Needed 120 times a year: the roller that presses a stranded steel earth wire of 8 to 16 mm up into a robot's drive wheel, with up to 740 N, rolling at 1.2 m/s in rain and grit. It turns on two 688 bearings (8 × 16 × 5 mm), whose outer faces are 18 mm apart and meet shims in a fork; the fork's floor lies 20 mm below the roller's axis. Above the wire lies the wheel's soft tread, 30 mm wide with a hollow of 21.8 mm radius, which the roller must never touch, even on the thinnest wire.

Hard strands under 740 N would dent an aluminium groove and soon wear out a plastic one of this size, so I turn the roller from 450 HB wear steel and give it a zinc flake coat against rust. The bore is masked and stays bare: 0.01 mm of coat on its wall would make it 0.02 mm tighter and pinch the bearings. A root radius of 4.3 mm cradles the 8 mm wire. A smooth rod of that size would press on it with about 1,300 MPa, but a wire of seven strands rests on one 2.7 mm strand at a time, which the same formula puts at some 4,400 MPa. This steel yields from about 2,000 MPa, so strand and groove will flatten a little where they meet. A wear test must show how long the groove lasts and whether it marks the wire. Thicker wires rest on flanks that slope at 25°. A 16 mm wire touches them 8 × sin 25° = 3.4 mm from the middle, inside the groove's half width of 4.2 mm.

The groove is only 1.5 mm deep, from 34 mm at the rims to 31 at the root. That leaves about 4 mm between rim and tread on the thinnest wire, and 3 mm above the fork's floor. The bore runs straight through at 15.99 mm, so both bearing seats are cut in one pass and stay in line, with 7.5 mm of steel under the groove.

The model, in CadQuery:

```python
"""Clamp roller. Its axis is drawn upright, along z, with z = 0 at its middle; in the fork it lies level, across the wire."""

from math import cos, radians, sin, tan
import cadquery as cq

LEAD_IN = 0.5
B688 = (8, 16, 5)
SEAT_688 = round(B688[1] - 0.01, 2)  # M7
CLAMP_ROLLER, CLAMP_GROOVE = (34, 31, 18), (4.3, 25)  # flanges, root and width; the root's radius, and the flanks' slope


def make_clamp_roller():
    """Steel, like the sheaves that earth wires are strung over. Its root cradles the 8 wire, whose single strands press on it with some 4400 MPa under the spring's full 740 N;
    wires to 18 lie on its flanks, which stay clear of the tread."""
    (flanges, root, wide), (radius, slope) = CLAMP_ROLLER, CLAMP_GROOVE
    half, apex = wide / 2, root - 2 * radius * (1 / cos(radians(slope)) - 1)
    mouth = (flanges - apex) / 2 / tan(radians(slope))
    seat, rim = SEAT_688 / 2, flanges / 2
    # where the root's arc runs into the flanks
    u, v = root / 2 + radius * (1 - cos(radians(slope))), radius * sin(radians(slope))
    return (
        cq.Workplane("XZ")
        .moveTo(seat + 0.3, -half)
        .lineTo(rim - LEAD_IN, -half)
        .lineTo(rim, -half + LEAD_IN)
        .lineTo(rim, -mouth)
        .lineTo(u, -v)
        .threePointArc((root / 2, 0), (u, v))
        .lineTo(rim, mouth)
        .lineTo(rim, half - LEAD_IN)
        .lineTo(rim - LEAD_IN, half)
        .lineTo(seat + 0.3, half)
        .lineTo(seat, half - 0.3)
        .lineTo(seat, -half + 0.3)
        .close()
        .revolve(360, (0, 0, 0), (0, 1, 0))
    )


result = make_clamp_roller()
```
